- Job: carries a hand tomato slicer on the counter and braces its blade frame.
- Datum: x to the rear and y across from the slicer's middle, z up from the base's rim.
- Board, 104 wide, x = -170 to 205, underside at z = 40. Six 4 x 16 screws enter it by 10 at x = -85, 22, 165, y = ±30. Hot rinsing lengthens it by 1.4 from x = 22 to 165.
- Blade frame: 22 mm round soles at (-111.4, -78) and (111.4, 78), z = 39, with M8 threads for 13 mm of an M8 x 25 screw. Each sole pulls inwards with 2.05 kN.
- Guard: inner face at y = -73, M4 holes at x = -63.5 and 14, z = 33.5.
- Slide: cheeks at y = ±52.6 to ±57.6, undersides at z = 40.7, stop at x = -48 with 250 N.
- Four feet, 18 mm across, with M6 studs 9 long.
- A pan needs the space ahead of x = -135.
- 1,500 a year.

A hollow A356 gravity die casting gives the bosses, bed and stops in one piece, and 1,500 a year pays for the die. Walls are 5 mm, the deck 6 mm at the bed and 4 mm around it, draft 2°, and the underside is open.

The bed is milled at z = 40, about 313 x 101 mm, so the board lies on nearly its whole width. The screw holes at x = 22 are round. The other four are slots 8.5 mm long, which give a 4 mm screw 2.2 mm each way for the hot board.

Each bridge boss is milled at z = 39. Its counterbore ends at z = 27, so an M8 x 25 screw has 13 mm left for the thread. The skirt steps back below the boss to let the screw in. The near front foot stands at x = -94, because at -120, level with its partner, it would cover that screw.

Two lugs rise to z = 51 and are milled at x = -48. They meet the cheeks on about 42 mm² each, so 250 N on one alone gives 6 MPa.

The part in CadQuery (millimetres):

```python
"""Base."""

import cadquery as cq
from math import cos, radians, sin, sqrt, tan

SKEW = 35  # blades to the travel
DRAFT, STOCK, BLEND, EDGE_R = 2, 1.5, 2.5, 1.5  # gravity die castings: draft, machining stock, inside corners, edges
M4 = 4
M6 = 6
M8_CLEAR = 8.5
FOOT_TOP_R = 9
FOOT_Y = 70
FEET = [(-94, -FOOT_Y), (-120, FOOT_Y), (186, -FOOT_Y), (186, FOOT_Y)]
SOLE_X, SOLE_D = 136, 22
BASE_X, BASE_W, DECK_W, DECK_Z, BASE_R = (-129, 195), 161, 119, 38, 4
WALL, ROOF_Z, CROSS_RIBS, CROSS_RIB_T, CROSS_RIB_H = 5, 34, (-45, 35, 145), 4, 16
BOSS_D, BOSS_Z, BOSS_WEBS = 28.5, 39, (110, 270)
BOSS_X, BOSS_Y = SOLE_X * cos(radians(SKEW)), SOLE_X * sin(radians(SKEW))
BOSSES = [(-BOSS_X, -BOSS_Y), (BOSS_X, BOSS_Y)]
NOTCH_Z, NOTCH_HALF = 19, 8
COUNTERBORE_D, COUNTERBORE_Z = 14, 27
NAME_PAD_L, NAME_PAD_Y = 51, -77.5
GUARD_BOSS_L, GUARD_BOSS_Y, GUARD_FACE_Y, GUARD_FACE_Z = 18, -75, -73, 26
GUARD_SCREW_X, GUARD_SCREW_Z, GUARD_THREAD = (-63.5, 14), 33.5, 10  # thread depth
BED_L, BED_W, BED_Z = 314, 102, 40  # the board lies on this with its whole width, and leaves juice no slot
BOARD_SCREWS = [(x, y) for x in (22, -85, 165) for y in (-30, 30)]
SLOT_L, SLOT_W = 8.5, 5  # the first pair holds the board in place; the others lie in slots, and let it grow in hot water
FOOT_THREAD = 11
LUG_L, LUG_W, LUG_Y, LUG_Z, STOP_X = 14.5, 8, 57, 51, -48  # front stop
SLOPE = tan(radians(DRAFT))
MIDDLE = sum(BASE_X) / 2
LEAN = (BASE_W - DECK_W) / 2 / DECK_Z


def outline(corners):
    """A face through corners (x, y, radius)."""
    sketch = cq.Sketch().polygon([corner[:2] for corner in corners + corners[:1]])
    for x, y, radius in corners:
        if radius:
            corner = cq.selectors.NearestToPointSelector((x, y, 0))
            sketch = sketch.reset().vertices(corner).fillet(radius)
    return sketch.reset()


def rounded(x, y, length, width, radius):
    """A rounded rectangle about (x, y)."""
    return cq.Sketch().push([(x, y)]).rect(length, width).reset().vertices().fillet(radius).reset()


def hollow_bosses(points, radius):
    """Drafted bosses from the rim up to the roof."""
    cone = cq.Solid.makeCone(radius, radius + ROOF_Z * SLOPE, ROOF_Z)
    return cq.Workplane("XY").pushPoints(points).eachpoint(lambda loc: cone.moved(loc))


def base_hollow():
    """The room under the base, with its foot bosses and cross ribs."""
    length, width = BASE_X[1] - BASE_X[0] - 2 * WALL, BASE_W - 2 * WALL * sqrt(1 + LEAN**2)
    name_pad = (
        cq.Workplane("XY")
        .placeSketch(rounded(BOSS_X, NAME_PAD_Y + WALL + 15, NAME_PAD_L - 2 * WALL, 30, 5))
        .extrude(ROOF_Z, taper=DRAFT)
    )
    root = CROSS_RIB_T / 2 + CROSS_RIB_H * SLOPE
    rib = [(CROSS_RIB_T / 2, -CROSS_RIB_H, 1.5), (root, 0, BLEND), (8, 0, 0), (8, 1, 0)]
    rib = rib + [(-x, z, r) for x, z, r in reversed(rib)]
    ribs = (
        cq.Workplane("XZ", origin=(0, BASE_W, 0))
        .placeSketch(*[outline([(at + x, ROOF_Z + z, r) for x, z, r in rib]) for at in CROSS_RIBS])
        .extrude(2 * BASE_W)
    )
    return (
        cq.Workplane("XY", origin=(MIDDLE, 0, 0))
        .rect(length, width)
        .workplane(offset=ROOF_Z)
        .rect(length - 2 * ROOF_Z * SLOPE, width - 2 * ROOF_Z * LEAN)
        .loft(ruled=True)
        .union(name_pad)
        .edges()
        .filter(lambda e: e.Center().z > 1)
        .fillet(BLEND)
        .cut(hollow_bosses(FEET, FOOT_TOP_R))
        .cut(hollow_bosses([*BOSSES, (BASE_X[0] + WALL, -BOSS_Y)], BOSS_D / 2))
        .cut(ribs)
    )


def base_notches():
    """The skirt steps back under each bridge boss, to let the screw in."""
    inner, rim, outer = BOSS_Y - NOTCH_HALF, BASE_W / 2 + 1, BOSS_Y + BOSS_D
    left, right = BOSS_X - NOTCH_HALF, BOSS_X + NOTCH_HALF
    shared = [(right + BOSS_D, outer, 0), (left - BOSS_D, outer, 0), (left - BOSS_D, rim, 0), (left, rim, 4), (left, inner, 6)]
    near = [(-x, -y, radius) for x, y, radius in shared + [(right + BOSS_D, inner, 0)]]
    far = shared + [(right, inner, 6), (right, rim, 4), (right + BOSS_D, rim, 0)]
    return [
        cq.Workplane("XY")
        .placeSketch(outline(notch))
        .extrude(NOTCH_Z, taper=DRAFT)
        .faces(">Z")
        .edges()
        .fillet(EDGE_R)
        for notch in (near, far)
    ]


def meets_wall(edge):
    """Whether a boss or pad meets the leaning side wall in this edge."""
    centre = edge.Center()
    return (
        0.1 < centre.z < DECK_Z - 1
        and abs(centre.x) < BASE_X[1]
        and all(abs(abs(p.y) + LEAN * p.z - BASE_W / 2) < 0.01 for p in (edge.startPoint(), edge.endPoint()))
    )


def base_body():
    """The outside of the base, as cast."""
    reach = BASE_X[1] + 10
    base = (
        cq.Workplane("YZ", origin=(-reach, 0, 0))
        .polyline([(-BASE_W / 2, 0), (BASE_W / 2, 0), (DECK_W / 2, DECK_Z), (-DECK_W / 2, DECK_Z)])
        .close()
        .extrude(2 * reach)
    )

    # bridge bosses, name pad, guard bosses
    for (x, y), angle in zip(BOSSES, BOSS_WEBS):
        base = base.union(
            cq.Workplane("XY")
            .center(x + 20 * cos(radians(angle)), y + 20 * sin(radians(angle)))
            .slot2D(40 + BOSS_D, BOSS_D, angle)
            .extrude(DECK_Z, taper=DRAFT)
        )
    pads = (
        cq.Workplane("XY")
        .placeSketch(
            rounded(BOSS_X, NAME_PAD_Y + 15, NAME_PAD_L, 30, 3.5),
            *[rounded(x, GUARD_BOSS_Y + 15, GUARD_BOSS_L, 30, 3.5) for x in GUARD_SCREW_X],
        )
        .extrude(DECK_Z, taper=DRAFT)
    )
    base = base.union(pads).edges().filter(meets_wall).fillet(BLEND)

    ends = (
        cq.Workplane("XZ", origin=(0, BASE_W, 0))
        .polyline([
            (BASE_X[0], 0),
            (BASE_X[1], 0),
            (BASE_X[1] - LUG_Z * SLOPE, LUG_Z),
            (BASE_X[0] + LUG_Z * SLOPE, LUG_Z),
        ])
        .close()
        .extrude(2 * BASE_W)
    )
    base = (
        base.intersect(ends)
        .faces("<X or >X")
        .edges()
        .filter(lambda e: 1 < e.Center().z < DECK_Z - 1)
        .fillet(BASE_R)
    )
    base = base.faces(">Z").edges().fillet(EDGE_R)

    # bridge seats
    seats = (
        cq.Workplane("XY", origin=(0, 0, DECK_Z))
        .pushPoints(BOSSES)
        .circle(SOLE_D / 2)
        .extrude(BOSS_Z + STOCK - DECK_Z, taper=DRAFT)
    )
    # bed
    bed = (
        cq.Workplane("XY", origin=(0, 0, DECK_Z))
        .placeSketch(rounded(MIDDLE, 0, BED_L, BED_W, BASE_R))
        .extrude(BED_Z + STOCK - DECK_Z, taper=10)
    )
    bed_root = cq.selectors.BoxSelector(
        (MIDDLE - BED_L / 2 - 1, -BED_W / 2 - 1, DECK_Z - 0.1),
        (MIDDLE + BED_L / 2 + 1, BED_W / 2 + 1, DECK_Z + 0.1),
    )
    base = base.union(seats).union(bed).edges(bed_root).fillet(EDGE_R)

    # stop lugs
    lugs = (
        cq.Workplane("XY", origin=(0, 0, ROOF_Z))
        .placeSketch(
            *[rounded(STOP_X + STOCK - LUG_L / 2, y, LUG_L + 2 * STOCK, LUG_W, 3) for y in (-LUG_Y, LUG_Y)]
        )
        .extrude(LUG_Z - ROOF_Z, taper=DRAFT)
    )
    return base.union(lugs).faces(">Z").edges().fillet(2)


base = base_body().cut(base_hollow())
for notch in base_notches():
    base = base.cut(notch)

# milled faces
base = base.cut(
    cq.Workplane("XY", origin=(0, 0, BOSS_Z)).pushPoints(BOSSES).circle(BOSS_D / 2).extrude(2 * STOCK)
)
base = base.cut(
    cq.Workplane("XY", origin=(MIDDLE, 0, BED_Z)).box(BED_L, BED_W, 2 * STOCK, centered=(True, True, False))
)
base = base.cut(
    cq.Workplane("XY", origin=(STOP_X + 2 * STOCK, 0, BED_Z))
    .box(4 * STOCK, BASE_W, LUG_Z, centered=(True, True, False))
)
for x in GUARD_SCREW_X:
    base = base.cut(
        cq.Workplane("XY", origin=(x, GUARD_FACE_Y - STOCK, GUARD_FACE_Z))
        .box(2 * GUARD_BOSS_L, 2 * STOCK, DECK_Z, centered=(True, True, False))
    )

# bridge screws, counterbored from below
base = base.cut(cq.Workplane("XY").pushPoints(BOSSES).circle(COUNTERBORE_D / 2).extrude(COUNTERBORE_Z))
base = base.cut(cq.Workplane("XY").pushPoints(BOSSES).circle(M8_CLEAR / 2).extrude(LUG_Z))

# board screws
base = base.cut(cq.Workplane("XY").pushPoints(BOARD_SCREWS[:2]).circle(SLOT_W / 2).extrude(BED_Z))
base = base.cut(cq.Workplane("XY").pushPoints(BOARD_SCREWS[2:]).slot2D(SLOT_L, SLOT_W).extrude(BED_Z))

# feet
base = base.cut(cq.Workplane("XY").pushPoints(FEET).circle(M6 / 2).extrude(FOOT_THREAD))

# guard screws
base = base.cut(
    cq.Workplane("XZ", origin=(0, GUARD_FACE_Y, 0))
    .pushPoints([(x, GUARD_SCREW_Z) for x in GUARD_SCREW_X])
    .circle(M4 / 2)
    .extrude(-GUARD_THREAD)
)

result = base
```
